The arms of a survey drone fold down for transport, each about one of these pins.

- The fixed fork is 42 mm wide overall. Its two knuckles, 10.9 mm wide each, have 4 mm H7 bores in line.
- Between them turns the arm's 20 mm tongue, with two friction bushes of 3.92 mm bore. Together they drag with 1.4 N m, and the pin must not turn in the fork.
- On the far side a latch plate, 1.5 mm thick with a 4.3 mm hole, lies against the fork. It slides 3.5 mm outward along the pin, and must stay on it.
- Peak rotor thrust pulls across the pin with 260 N.
- The pin goes in from one side, and must come out for service.
- Rain and dust; 800 a year.

The pin has three jobs along its length: it is held in one knuckle, the arm turns on it, and the latch plate slides on its end. All three are round, so it is turned from cold-drawn 303 stainless bar, which stands rain without a coating.

Under the 7.5 mm head, 9.9 mm of the shank is knurled to 4.02 mm and pressed into the first knuckle. That resists the bushes' 1.4 N m. The rest is 3.96 mm: free in the far knuckle, and 0.04 mm tight in the bushes, which makes their friction.

The 260 N is shared by two shear planes of 12.3 mm², so the shear stress is about 11 MPa. Bending governs. With the load spread evenly over tongue and knuckles, each knuckle's 130 N acts 15.55 mm from the pin's middle, and each half of the tongue's load 5 mm from it, so the moment is 130 × 10.55 = 1370 N mm. On a section modulus of 6.1 mm³ that makes about 225 MPa. Annealed 303 yields at about 240 MPa, which leaves too little, so the bar must be ordered cold-drawn, with a yield strength of at least 350 MPa.

A groove of 3.2 mm takes an E-clip 47.2 mm from the head: 42 for the fork, 1.5 for the plate, 3.5 for its travel and 0.2 spare. The groove lies outside the loaded length, so it does not weaken the hinge.

The part in OpenSCAD (millimetres):

```openscad
// Hinge pin.

$fn = 96;

RUNNING = 0.04;  // off the shaft of a running fit
PRESS = 0.02;  // on the shaft of a press fit, which is knurled there
LEAD_IN = 0.4;
SHEET = 1.5;
COLLAR_W = 42;
KNUCKLE_W = 20;
KNUCKLE_PLAY = 0.1;
PIN_D = 4;
PIN_HEAD_D = 7.5;
PIN_HEAD_H = 2.5;
PIN_CLIP = [3.2, 7, 0.6];  // DIN 6799: groove, outside, thickness
PIN_END = 1.2;
LATCH_TRAVEL = 3.5;

// A round piece about z, from the [diameter, z] points of its half section.
module round_piece(points) {
    rotate_extrude()
        polygon([for (p = points) [p[0] / 2, p[1]]]);
}

SIDE = COLLAR_W / 2;
FORK = KNUCKLE_W / 2 + KNUCKLE_PLAY;
CLIP_AT = COLLAR_W + SHEET + LATCH_TRAVEL + 0.2;  // from under the hinge pin's head
PIN_SEAT = SIDE - FORK - 1;

// [diameter, z] points of a pin's end that points down, with a groove for a clip that bears at z = -at.
function grooved_end(d, at, clip) =
    let (
        groove = clip[0],
        t = clip[2],
        far = at + t + 0.05,
        end = far + PIN_END
    )
    [
        [0, -end],
        [d - 2 * LEAD_IN, -end],
        [d, LEAD_IN - end],
        [d, -far],
        [groove, -far],
        [groove, -at],
        [d, -at]
    ];

function pin_head() = [
    [PIN_HEAD_D, 0],
    [PIN_HEAD_D, PIN_HEAD_H - LEAD_IN],
    [PIN_HEAD_D - 2 * LEAD_IN, PIN_HEAD_H],
    [0, PIN_HEAD_H]
];

run = PIN_D - RUNNING;
tight = PIN_D + PRESS;
shank = concat(
    grooved_end(run, CLIP_AT, PIN_CLIP),
    [[run, -PIN_SEAT - 0.5], [tight, -PIN_SEAT], [tight, 0]]
);

module pin() {
    round_piece(concat(shank, pin_head()));
}

pin();
```
